- Carries a welding turntable and its drive gear at up to 5 rpm, and lets a purge hose with a 40 mm fitting pass through.
- Datum: the cradle deck's top face on the axis, z up.
- Taper roller bearings 32011, bore 55: cones at z = -15 to 8 and -66 to -43.
- Upper seal: 70 mm lip, at z = 8 to 15.
- Below the lower cone: a loose seal ring 9 mm long, then locknut M55 x 2, 14 mm wide, from z = -75 to -89.
- Gear: bore 80, from z = 17 to 37, with three M8 threads on a 102 mm circle.
- Table: underside at z = 59, with a centring recess 60 mm across and 5.5 deep; three M8 screws on a 102 mm circle, midway between the gear's, reach 13 mm below it.
- Load: 135 N m of bending at the upper bearing, 35 N m of torque, 1.3 kN down.
- 300 a year.

The hose sets the bore at 45 mm, which leaves a 5 mm wall under the 55 mm bearing seats. Bending at the upper bearing is 135 N m over 9,000 mm³, or 15 MPa, so the thin wall is no problem. Hollow C45 bar saves drilling out the core.

The outside steps up from the threaded end: thread, two bearing seats, a 70 mm seal track, the 80 mm gear seat and a 125 mm flange. Gear, bearings, seals and locknut therefore go on from below. Seats and thread are cut in one chucking, and bearing seats and seal track are ground. A 4 mm relief, 52 mm across, ends the thread. Its 3.5 mm wall carries only the locknut's pull.

The flange is 22 mm thick. It holds the table's threads, and sinks the gear's screw heads 9 mm so that the table lies flat over them. A 60 mm spigot, 5 mm high, centres the table.

The part in FreeCAD (millimetres):

```python
"""Spindle."""

from math import cos, radians, sin
import FreeCAD as App
import Part
from FreeCAD import Vector

CLEAR = {3: 3.4, 4: 4.5, 5: 5.5, 6: 6.6, 8: 9, 10: 11}  # ISO 273 clearance holes


def polar(r, angle):
    return r * cos(radians(angle)), r * sin(radians(angle))


def bolt_circle(d, count, start=0):
    return [polar(d / 2, start + i * 360 / count) for i in range(count)]


DECK_Z = 425
TABLE_Z = 500
TABLE_T = 16
BORE = 45
SPINDLE_TOP, SPINDLE_D, SPINDLE_FLANGE, SPIGOT_D, SPIGOT_H = TABLE_Z - TABLE_T - DECK_Z, 125, 22, 60, 5
GEAR_W = 20
GEAR_BORE = 80
GEAR_Z = SPINDLE_TOP - SPINDLE_FLANGE - GEAR_W
GEAR_SCREWS, TABLE_SCREWS = bolt_circle(102, 3, 60), bolt_circle(102, 3)
TAPER_BORE = 55
TAPER_W = 23
SEAL_BORE, SEAL_W = 70, 7  # DIN 3760 lip seals keep the bearings' grease in for life
HOUSING_TOP = 15
UPPER_CONE = HOUSING_TOP - SEAL_W
NUT_W = 14
SPINDLE_END = -89
RELIEF_Z, RELIEF_W, RELIEF_D = SPINDLE_END + NUT_W, 4, 52
SINK_D = 14
SINK = 9


def revolved(profile):
    """A solid of revolution about z, from (radius, height) corners."""
    points = [Vector(r, 0, z) for r, z in profile]
    face = Part.Face(Part.makePolygon(points + points[:1]))
    return face.revolve(Vector(0, 0, 0), Vector(0, 0, 1), 360)


def holes(places, d, depth):
    """Holes of a given depth, down from the top of the flange; at the flange's full thickness they go right through."""
    return [Part.makeCylinder(d / 2, depth, Vector(x, y, SPINDLE_TOP - depth)) for x, y in places]


def spindle_profile():
    """From the threaded end up: thread, relief, sliding seat, tight seat, seal track, gear seat, flange, spigot."""
    r, gear, flange, spigot = TAPER_BORE / 2, GEAR_BORE / 2 - 0.02, SPINDLE_D / 2, SPIGOT_D / 2 - 0.02
    top, upper, track = SPINDLE_TOP + SPIGOT_H, UPPER_CONE - TAPER_W, SEAL_BORE / 2
    return [(r - 1.5, SPINDLE_END), (r, SPINDLE_END + 1.5), (r, RELIEF_Z), (RELIEF_D / 2, RELIEF_Z),
            (RELIEF_D / 2, RELIEF_Z + RELIEF_W), (r, RELIEF_Z + RELIEF_W), (r, upper - 2),
            (r + 0.01, upper - 1), (r + 0.01, UPPER_CONE),  # m5
            (track - 0.5, UPPER_CONE), (track, UPPER_CONE + 1.5), (track, GEAR_Z), (gear - 1, GEAR_Z), (gear, GEAR_Z + 1),
            (gear, GEAR_Z + GEAR_W), (flange, GEAR_Z + GEAR_W), (flange, SPINDLE_TOP), (spigot, SPINDLE_TOP),
            (spigot, top - 1), (spigot - 1, top)]


spindle = revolved([(BORE / 2, SPINDLE_END), *spindle_profile(), (BORE / 2, SPINDLE_TOP + SPIGOT_H)])
spindle = spindle.cut(holes(TABLE_SCREWS, 8, SPINDLE_FLANGE))
spindle = spindle.cut(holes(GEAR_SCREWS, CLEAR[8], SPINDLE_FLANGE))
spindle = spindle.cut(holes(GEAR_SCREWS, SINK_D, SINK))

result = spindle
Part.show(result)
```
